When a cabinet's handle is pressed flat into its seat it has to lock by itself, with the key out. The key then releases it. Please design the sliding piece that does this, 3,000 a year.

Datum: the key's axis, x toward the locking side.
- It slides along x in a tunnel through the lever's boss, 12.3 mm wide and 3.6 high. The boss ends at x = 7.2; the tunnel's far end is at x = -5.6.
- The seat's edge is at x = 7.35. As the lever closes, a funnel above that edge pushes the piece in; below it, there is room to spring out.
- The key's plug carries a stud, 2.5 mm across and 3 long, 2.5 mm off the axis. A quarter turn takes it from x = 1.77 to -1.77, at y = 1.77, by way of y = 2.5. Without the key it can't move.
- Spring: 3.3 mm outside, 10 mm long fitted, on the line y = -3, starting from the tunnel's end.

A 200 N pull at the lever's tip puts 650 N on the piece.

Two things move this piece, the funnel and the key, and neither may block the other. It is die-cast zinc, which gives the pockets and the bevel without machining, and it is chromed to slide well.

The body is 12 mm wide, 3.4 thick and 11.6 long. Its tip stands at x = 9.7, so it holds 2.35 mm behind the seat. A 30 degree bevel on the door side lets the funnel push it in; the holding face stays flat.

The stud works in a slot. One end of the slot touches the stud at rest, so a quarter turn draws the catch in by 3.5 mm, enough to clear the seat. The slot is 6.5 mm long, which lets the catch retreat 3.7 mm while the stud stands still. That is how it clicks shut without the key.

A second pocket, open at the tail, holds the spring. Under 650 N the tip bends about its root at the boss, where the slot leaves 8.2 mm of the width: 650 x 1.5 / 15.8 mm³ = 62 MPa. The weakest section lies further in, at the end of the spring's pocket, where the two pockets leave 4.6 mm of the width, or 8.9 mm³. The bending falls evenly from the boss to the tail, and 6.3 / 9.1 of it is left there: 975 x 0.69 / 8.9 = 76 MPa. Zinc yields above 200 MPa, so it carries both.

The part in OpenSCAD (millimetres):

```openscad
// Lever catch. The origin is on the key's axis, level with the door's outer face; z points out of the door.

$fn = 96;
eps = 0.01;

PLAY = 0.3;
LEVER_TOP = 10;
KEY_RIM = 0.8;
KEY_L = 17;
KEY_END = LEVER_TOP + KEY_RIM - KEY_L;
KEY_STUD = [2.5, 3];
KEY_THROW = 2.5;
KEY_STUD_AT = KEY_THROW * cos(45);  // a quarter turn takes the stud as far to the other side
CATCH_W = 12;
CATCH_T = 3.4;
CATCH_TAIL = -1.9;
CATCH_TIP = 9.7;
CATCH_TRAVEL = 3.7;
CATCH_BEVEL = 30;
CATCH_PLAY = 0.1;
CATCH_TOP = KEY_END - CATCH_PLAY;
TUNNEL_END = CATCH_TAIL - CATCH_TRAVEL;
CATCH_SPRING_OUTER = 3.3;
CATCH_SPRING_FITTED_LENGTH = 10;
CATCH_SPRING_AT = [TUNNEL_END, -3];

// The size holds at CATCH_TOP; "over" lengthens the block at both ends along the same draft.
module rounded_block(x_min, y_mid, length, width, taper, over = 0) {
    r = 0.5;
    translate([x_min + length / 2, y_mid, CATCH_TOP - CATCH_T - over])
        hull()
            for (x = [-1, 1], y = [-1, 1])
                translate([x * (length / 2 - r), y * (width / 2 - r), 0])
                    cylinder(
                        h = CATCH_T + 2 * over,
                        r1 = r - (CATCH_T + over) * tan(taper),
                        r2 = r + over * tan(taper)
                    );
}

module stud_slot() {
    rounded_block(
        KEY_STUD_AT - KEY_STUD[0] / 2,
        (KEY_STUD_AT + KEY_THROW) / 2,
        KEY_STUD[0] + CATCH_TRAVEL + PLAY,  // long enough to give way with the plug locked
        KEY_STUD[0] + 1.3,
        -1,
        eps
    );
}

module spring_slot() {
    rounded_block(
        CATCH_SPRING_AT[0],
        CATCH_SPRING_AT[1],
        CATCH_SPRING_FITTED_LENGTH,
        CATCH_SPRING_OUTER + PLAY,
        -1,
        eps
    );
}

module bevel() {
    translate([CATCH_TIP, 0, CATCH_TOP - 0.6])
        rotate([90, 0, 0])
            linear_extrude(height = 2 * CATCH_W, center = true)
                polygon([[0, 0], [-CATCH_T * tan(CATCH_BEVEL), -CATCH_T], [0, -CATCH_T]]);
}

difference() {
    rounded_block(CATCH_TAIL, 0, CATCH_TIP - CATCH_TAIL, CATCH_W, 1);
    stud_slot();
    spring_slot();
    bevel();
}
```
